This part ties together the running gear of an 18 kg indoor reception robot, three a year, and is also its ballast: at least 5 kg. From the robot's middle (x left, y back, mm), M4 threads meet its underside at x ±93 and ±115, y −66 and −8 (wheel units); x ±107 and ±133, y 115 and 141 (rear forks); and (±52, −76), (±143, 63), (±15, ±141) (base), while threaded M4 posts stand on top at (±116, −82) and (±116, 84). Castors below have plain M5 holes at x ±101 and ±139, y −142 and −104; a tray above has plain M4 holes at (±72, −102) and (±48, 97). Tyres 100 across rise past it from x ±129 outward, their axle at y −30, 23 below the underside; grommets for 17 mm holes sit at (±37, −114) and (±98, 84). A 310 × 306 opening with 18 mm corners is lowered over it, and a push on the robot bends it with 19 N m.

Weight sets the thickness here, not strength. I use one flat plate of S235 steel, 304 × 300 × 9.53 mm, which comes to about 5.8 kg after its cut-outs. It leaves 3 mm all round inside the opening. At its narrowest, beside the central window, about 140 mm of width remains, so 19 N m gives only 9 MPa.

A laser cuts the outline, and no bends are needed. The side notches start at x 125, 4 mm inside the tyres, and are 96 mm long; a tyre's chord at the underside is 89 mm. The central window measures 110 × 56 mm.

The small holes are drilled after cutting, for position and clean threads: 4.5 mm where a screw passes into a neighbour or post, and tapped M4 for the tray and M5 for the castors. Tapping the plate saves nuts in places that can't be reached later. Zinc plating keeps rust off indoors.

The model, in CadQuery:

```python
"""Deck. The plate that ties castors, rear wheels, wheel units and base together"""

import cadquery as cq

AXLE_Y = -30
MOTOR_OFFSET = -7
CARRIER_SCREWS_X = 104
CARRIER_SCREWS = (22, 58)
REAR_X = 120
REAR_Y = 136
FORK_SCREWS_Y = -8
FORK_SCREWS = (26, 26)
CASTOR_X = 120
CASTOR_Y = -123
CASTOR_HOLES = 38
DECK, DECK_T, DECK_R = (304, 300), 9.53, 16
DECK_SCREWS, TRAY_SCREWS = [(52, -76), (143, 63), (15, -141), (15, 141)], [(72, -102), (48, 97)]
DECK_WINDOW, DECK_WINDOW_Y, DECK_NOTCH = (110, 56), 20, (125, 48)
GROMMETS, GROMMET = [(37, -114), (98, 84)], (13, 17, 21, 2)  # bore, hole, rim and the rim's thickness
POSTS = [(116, -82), (116, 84)]
SIDES = (1, -1)


def both(points):
    """Points of the left side, each followed by its twin on the right."""
    return [(s * x, y) for x, y in points for s in SIDES]


def corners(size, centre=(0, 0)):
    return sorted({(centre[0] + a * size[0] / 2, centre[1] + b * size[1] / 2) for a in SIDES for b in SIDES})


CARRIER_HOLES = corners(CARRIER_SCREWS, (CARRIER_SCREWS_X, AXLE_Y + MOTOR_OFFSET))
FORK_HOLES = corners(FORK_SCREWS, (REAR_X, REAR_Y + FORK_SCREWS_Y))
CASTOR_SCREWS = corners((CASTOR_HOLES, CASTOR_HOLES), (CASTOR_X, CASTOR_Y))
CLEAR = {3: 3.4, 4: 4.5, 5: 5.5, 6: 6.6}

notches = (
    cq.Workplane("XY")
    .pushPoints(both([(DECK[0] / 2, AXLE_Y)]))
    .rect(DECK[0] - 2 * DECK_NOTCH[0], 2 * DECK_NOTCH[1])
    .extrude(DECK_T)
    .edges("|Z")
    .fillet(5)
)
window = (
    cq.Workplane("XY")
    .center(0, DECK_WINDOW_Y)
    .rect(*DECK_WINDOW)
    .extrude(DECK_T)
    .edges("|Z")
    .fillet(10)
)

deck = cq.Workplane("XY").rect(*DECK).extrude(DECK_T).edges("|Z").fillet(DECK_R).cut(notches)
deck = (
    deck.edges("|Z")
    .filter(lambda e: abs(e.Center().x) > DECK[0] / 2 - 1 and abs(e.Center().y - AXLE_Y) < DECK_NOTCH[1] + 1)
    .fillet(4)
    .cut(window)
)
deck = deck.faces(">Z").workplane(origin=(0, 0, 0)).pushPoints(both(GROMMETS)).hole(GROMMET[1])
for points, d in (
    (DECK_SCREWS, CLEAR[4]),
    (TRAY_SCREWS, 4),
    (CARRIER_HOLES, CLEAR[4]),
    (FORK_HOLES, CLEAR[4]),
    (POSTS, CLEAR[4]),
    (CASTOR_SCREWS, 5),
):
    deck = deck.faces(">Z").workplane(origin=(0, 0, 0)).pushPoints(both(points)).hole(d)

result = deck
```
